Welders guide a robot's torch by hand, in gloves, and need something to hold beside it. It is fixed to the top of a metal block, 38 × 30 mm, with an M8 thread 14 mm deep in the middle. The bracket's flat side runs 15 mm from the thread's axis up to 15 mm above the block, and the torch's handle, 48 mm thick, stands parallel with its axis 60 mm away. The hand pushes with up to 100 N in any direction, about 80 mm above the block. The part must not work loose, and it should tighten with a common spanner. Spatter lands on it. The yearly number is 300.

A gloved hand is about 100 mm wide, so the grip is 127 mm long with some 108 mm straight. At 22 mm thick it leaves 25 mm for fingers beside the torch's handle. The top is a half ball, with no edge to press into the palm.

It is one piece of 6061-T6, turned from bar with its own M8 stud, 12 mm long. The hand's 8 N m would break a bare stud, so a foot 27 mm across bears on the block. With the stud tightened to 3 kN the foot tips only above 3 kN × 13 mm = 39 N m, and the stud sees 100 MPa at its 6.2 mm undercut. That undercut lets the foot seat fully.

The foot is round and 8 mm high, and clears the bracket's side by 1.5 mm. A hexagon on the foot couldn't be turned in place: the head of a 24 mm open spanner is about 50 mm wide and needs some 25 mm from the axis, and the bracket's side leaves 15 mm. So four flats, 19 mm across, are milled into the grip from 17 to 29 mm above the block, where a 19 mm open spanner passes 2 mm over the bracket's side. Its head is about 42 mm wide and needs some 21 mm from the axis, and the torch's handle leaves 36 mm. With four flats it takes a new hold every quarter turn, so its handle can stay on the free side. The flats are 1.5 mm deep and lie at the lower end of the hand. Thread lock keeps the grip tight.

The part in build123d (millimetres):

```python
"""Grip."""

import math
from collections import namedtuple
from functools import cache
from build123d import *

LEAD_IN = 0.5  # chamfer round the underside of the foot
GRIP_D, GRIP_LENGTH, GRIP_STUD = 22, 127, 12
GRIP_FOOT = (27, 8)  # diameter and height
GRIP_FLATS = (19, 17, 12)  # width across, height above the block, and length; a spanner on them clears the bracket's side
Bend = namedtuple("Bend", "r z radius")  # a corner that is reached by an arc, clockwise if the radius is positive


def chamfered(profile):
    """The corners of a half section, with each (r, z, chamfer) replaced by the two ends of its chamfer."""
    points = []
    for before, corner, after in zip(profile[-1:] + profile[:-1], profile, profile[1:] + profile[:1]):
        if len(corner) == 2 or isinstance(corner, Bend):
            points.append(corner)
            continue
        for other in (before, after):
            share = corner[2] / math.dist(corner[:2], other[:2])
            points.append(tuple(c + (o - c) * share for c, o in zip(corner[:2], other[:2])))
    return points


def half_section(profile):
    """Sketch for a revolve about z."""
    points = chamfered(profile)
    with BuildSketch(Plane.XZ) as sketch:
        with BuildLine():
            for start, end in zip(points, points[1:] + points[:1]):
                if isinstance(end, Bend):
                    RadiusArc(start[:2], end[:2], end.radius)
                else:
                    Line(start[:2], end)
        make_face()
    return sketch.sketch


def grip_profile():
    r, foot_r, foot = GRIP_D / 2, GRIP_FOOT[0] / 2, GRIP_FOOT[1]
    return [(0, -GRIP_STUD), (4, -GRIP_STUD, 0.8), (4, -2.5), (3.1, -2.5), (3.1, 0), (foot_r, 0, LEAD_IN), (foot_r, foot, 1), (r, foot), (r, GRIP_LENGTH - r), Bend(0, GRIP_LENGTH, -r)]


@cache
def make_grip():
    across, start, length = GRIP_FLATS
    with BuildPart() as grip:
        revolve(half_section(grip_profile()), Axis.Z)
        with BuildSketch(Plane.XY.offset(start)):  # four flats for the spanner
            Circle(GRIP_D / 2 + 1)
            Rectangle(across, across, mode=Mode.SUBTRACT)
        extrude(amount=length, mode=Mode.SUBTRACT)
    return grip.part


result = make_grip()
```
